Please design the base of a small piezo stage, 300 a year. Heights are from the mounting face, x and y from its centre.

It bolts to a flat plate by four M2 screws on a 25 mm square, driven from above past 3.8 mm heads. The tier above is a 30 mm octagon with corners cut by 8. Its underside sits at 8.4 and has M2 threads, 7 deep, at (±5, ±11), for M2 x 8 screws from below. Its middle, |y| under 7.6, moves and needs 0.5 mm of air.

Leads at 150 V come down near the centre to a 13 x 13 x 0.8 terminal board, its corners rounded to a 2 mm radius. An M2 x 4 screw, 3.7 from the board's centre, earths it to the base through a 0.5 washer. A 0.5 mm insulating sheet must close the wiring in, clear of the plate below. A cable ferrule with a 4.9 stub, 6 long, enters the +x side at height 3.8. Dry air, -20 to 80 °C; stay within 34 x 34.

Everything here is pockets and holes in a small block, so I mill it from aluminium 6061-T6 and anodise it, with lands, threads and earth seat masked bare.

The flange is 30 mm square and 4 high. Above it the base follows the octagon, which leaves the 3.8 mm screw heads 0.2 mm of side clearance. The top is at 7.8. Two lands, 4 wide and centred on y = ±11, rise to 8.4, so only the fixed part of the tier above is touched and the moving part has 0.6 mm of air. Counterbores 4.4 deep let an M2 x 8 screw reach 4 mm into its thread.

The wiring pocket is 22 x 14 and 4.8 deep, cut from below. Its 3 mm roof takes the board and earth screw, and a 13 x 9 shaft lets the leads down. Shifting the pocket 2 mm towards -x leaves a 6 mm wall for the ferrule's 5 mm port. A rebate 0.7 deep keeps the sheet 0.2 mm clear of the plate.

The part in CadQuery (millimetres):

```python
"""Base."""

import cadquery as cq

M2 = (2, 0.4)
M2_CLEAR, M2_CBORE = 2.2, 4.3
WIDTH, CORNER_CUT, EDGE_BREAK = 30, 8, 0.15
SLIT = 0.6  # between the tiers
LAND_W, CORNER_R = 4, 3  # lands that keep the tiers apart, and corners of the pockets
BASE_H, FLANGE_H = 7.8, 4
MOUNT_GRID = (25, 25)  # the user's four M2 screws
FRAME_GRID = (10, 22)
FRAME_CBORE_DEPTH = 4.4
POCKET, POCKET_X, POCKET_DEPTH = (22, 14), -2, 4.8  # wiring pocket in the underside
SHAFT = (13, 9)  # the leads' way down into the pocket
LEDGE = 1
REBATE_DEPTH = 0.7
PORT_Z = 3.8
PORT_D = 5
BOARD_X = -6
EARTH_X = -3.7
BODY_Z = BASE_H + SLIT
SHAFT_X = POCKET_X + (POCKET[0] - SHAFT[0]) / 2


def pocket(x, size, depth, grow=0):
    return (
        cq.Workplane("XY")
        .center(x, 0)
        .rect(size[0] + 2 * grow, size[1] + 2 * grow)
        .extrude(depth)
        .edges("|Z")
        .fillet(CORNER_R + grow)
    )


octagon = cq.Workplane("XY").rect(WIDTH, WIDTH).extrude(BASE_H).edges("|Z").chamfer(CORNER_CUT)

base_lands = (
    cq.Workplane("XY")
    .pushPoints([(0, -FRAME_GRID[1] / 2), (0, FRAME_GRID[1] / 2)])
    .slot2D(FRAME_GRID[0] + LAND_W, LAND_W)
    .extrude(BODY_Z)
)

base = (
    cq.Workplane("XY")
    .rect(WIDTH, WIDTH)
    .extrude(FLANGE_H)
    .union(octagon)
    .faces("<Z or >Z")
    .edges()
    .chamfer(EDGE_BREAK)
    .union(base_lands)
)

for grow, depth in ((0, POCKET_DEPTH), (LEDGE, REBATE_DEPTH)):
    base = base.cut(pocket(POCKET_X, POCKET, depth, grow))
base = base.cut(pocket(SHAFT_X, SHAFT, BASE_H))

base = (
    base.faces("<Z")
    .workplane(origin=(0, 0, 0))
    .rarray(*MOUNT_GRID, 2, 2)
    .hole(M2_CLEAR)
    .faces("<Z")
    .workplane(origin=(0, 0, 0))
    .rarray(*FRAME_GRID, 2, 2)
    .cboreHole(M2_CLEAR, M2_CBORE, FRAME_CBORE_DEPTH)
    .faces("<Z")
    .workplane(origin=(0, 0, 0))
    .pushPoints([(BOARD_X + EARTH_X, 0)])
    .hole(M2[0])
)

# cable port
port = cq.Workplane("YZ").center(0, PORT_Z).circle(PORT_D / 2).extrude(WIDTH / 2)

result = base.cut(port)
```
